When air fails, a fitter must free a locked toggle from the front of a gripper with a hex key. Design the part he turns: 72° clockwise, at 1.2 N m normally and 2.2 N m at worst.

Datum: its own axis and the housing's split face, X toward the toggle, Y up, Z forward. Two hardened links, at 2.6 to 5.4 mm on either side of the split, each have a horn whose back stands upright at about X 0.6. Pushing both toward +X near Y 4 frees the toggle. Between them, a crank's eye of 14.4 mm is centred at X 6.5, Y −9.7.

The housing has 10 mm bores, blind to Z −10 and open to the front face at Z 15. The front bore is countersunk at 90° to 13 mm at that face; from the split to Z 6.9 it is 11 mm wide, then tapers to 10 mm at Z 7.4, to lead a seal in. Away from the links, the housing can be recessed to a 9 mm radius from Z 0 to 5.8. Both ends of the swing need a stop. Oil must stay out. We build 600 a year.

The part must reach both horns, yet leave room for links and crank at rest. I make it a pin with its rear part cut to a half-round cam. The flat lies at X 0.3, about 0.3 mm behind the horns. Turned clockwise, its upper edge pushes both horns together; that edge is rounded to 0.8 mm so that it slides on them.

A heel on the cam reaches 8.5 mm from the axis, inside the recess, and meets its walls at both ends of the 72°.

The front journal, 9.96 mm across, turns in the front bore and has a groove for an O-ring, which keeps oil out and holds the lever where it is left. The end is tapped M5 with a cone, so a countersunk screw seats on the lever itself and gives the key its socket. Clockwise also tightens that screw. Its drilled hole breaks out through the cam's flat below Z 5.7, so the screw goes in with thread locker, which closes this second way to oil.

I turn it from heat-treated 42CrMo4 bar, then mill cam and heel from the rear. The edge works against hardened horns, so mild steel would bruise.

CAD program (FreeCAD, mm):

```python
"""Unlock lever. Turned clockwise, its upper edge tips both links back over centre by their horns; the next closing stroke turns it back."""

import FreeCAD as App
import Part
from FreeCAD import Vector
from math import acos, atan2, cos, degrees, radians, sin, sqrt, tan

RUN = 0.04  # play of running fits
PITCH = {3: 0.5, 4: 0.7, 5: 0.8}
FLAT_HEAD = 11.2  # ISO 10642 M5
DRILL_POINT = 140
STOP_SCREW_Z = 14.3
STOP_D, STOP_DEPTH, STOP_TOP, STOP_TAP, STOP_DRILL = 10, 10, 12.5, 7.5, 8.8
STOP_RING = (8.5, 1)
STOP_GROOVE_Z = 8.5
STOP_GROOVE_W = 1.5
CAM_FLAT, CAM_EDGE_R, CAM_TOP, LEVER_PLAY = 0.3, 0.8, 5.7, 0.1
HEEL_Z, HEEL_L, HEEL_R, HEEL_ANGLE = 2.8, 6.5, 2, 215
STOP_CONE = FLAT_HEAD - 2 * (STOP_SCREW_Z - STOP_TOP)
CAM_R = (STOP_D - LEVER_PLAY) / 2
BUSH_EDGE = 0.3


def polar(radius, angle):
    return Vector(radius * cos(radians(angle)), radius * sin(radians(angle)), 0)


def turned(points):
    """A solid of revolution about Z from (radius, height) corners."""
    corners = [Vector(r, 0, z) for r, z in points]
    face = Part.Face(Part.makePolygon(corners + corners[:1]))
    return face.revolve(Vector(0, 0, 0), Vector(0, 0, 1), 360)


def hole(*steps, mouth=0.0, point=True):
    """The room of a stepped hole down -Z: (diameter, depth) from the widest on, a chamfer at its mouth, a drill point at its end."""
    corners, top = [(0, 0)], 0
    for diameter, depth in steps:
        corners += [(diameter / 2 + mouth, 0), (diameter / 2, -mouth)] if mouth and not top else [(diameter / 2, -top)]
        corners.append((diameter / 2, -depth))
        top = depth
    return turned([*corners, (0, -top - point * diameter / 2 / tan(radians(DRILL_POINT / 2)))])


def tapped(size, thread, drill, mouth=0.0, pitch=None):
    return hole((size, thread), (size - (pitch or PITCH[size]), drill), mouth=mouth)


def cam_outline(z, heel=False):
    """The half of the pin behind its flat, with or without the heel."""
    # centres of the two rounded edges, and the angles at which they run out
    x = CAM_FLAT - CAM_EDGE_R
    y = sqrt((CAM_R - CAM_EDGE_R) ** 2 - x ** 2)
    high = degrees(atan2(y, x))
    upper = Vector(x, y, 0)
    if heel:
        # two circles and their common tangents
        lean = degrees(acos((CAM_R - HEEL_R) / HEEL_L))
        start, low = HEEL_ANGLE - lean, HEEL_ANGLE + lean
        lower = Vector(x, (CAM_R - CAM_EDGE_R - x * cos(radians(low))) / sin(radians(low)), 0)
        eye = polar(HEEL_L, HEEL_ANGLE)
        nose = [eye + polar(HEEL_R, a) for a in (start, HEEL_ANGLE, low)]
        back = [
            Part.Arc(polar(CAM_R, high), polar(CAM_R, (high + start) / 2), polar(CAM_R, start)),
            Part.LineSegment(polar(CAM_R, start), nose[0]),
            Part.Arc(*nose),
            Part.LineSegment(nose[2], lower + polar(CAM_EDGE_R, low)),
        ]
    else:
        low = 360 - high
        lower = Vector(x, -y, 0)
        back = [Part.Arc(polar(CAM_R, high), polar(CAM_R, 180), polar(CAM_R, low))]
    curves = [
        Part.LineSegment(lower + polar(CAM_EDGE_R, 0), upper + polar(CAM_EDGE_R, 0)),
        Part.Arc(upper + polar(CAM_EDGE_R, 0), upper + polar(CAM_EDGE_R, high / 2), polar(CAM_R, high)),
        *back,
        Part.Arc(lower + polar(CAM_EDGE_R, low), lower + polar(CAM_EDGE_R, (low + 360) / 2), lower + polar(CAM_EDGE_R, 0)),
    ]
    face = Part.Face(Part.Wire([c.toShape() for c in curves]))
    return face.translated(Vector(0, 0, z))


pin, root, bottom = (STOP_D - RUN) / 2, STOP_RING[0] / 2, LEVER_PLAY - STOP_DEPTH
groove = [(pin, STOP_GROOVE_Z), (root, STOP_GROOVE_Z), (root, STOP_GROOVE_Z + STOP_GROOVE_W), (pin, STOP_GROOVE_Z + STOP_GROOVE_W)]

unlock = cam_outline(bottom).extrude(Vector(0, 0, HEEL_Z - bottom))
unlock = unlock.makeChamfer(BUSH_EDGE, [e for e in unlock.Edges if e.BoundBox.ZMax < bottom + 0.01])
heel = cam_outline(HEEL_Z, heel=True).extrude(Vector(0, 0, CAM_TOP - HEEL_Z))
head = turned([(0, CAM_TOP), (pin, CAM_TOP), *groove, (pin, STOP_TOP - BUSH_EDGE), (pin - BUSH_EDGE, STOP_TOP), (0, STOP_TOP)])
unlock = unlock.fuse(heel).removeSplitter().fuse(head).removeSplitter()
# the screw is tight on this cone and clear of the housing
screw = tapped(5, STOP_TAP, STOP_DRILL, mouth=(STOP_CONE - 5) / 2)
unlock = unlock.cut(screw.translated(Vector(0, 0, STOP_TOP))).removeSplitter()

result = unlock
Part.show(result)
```
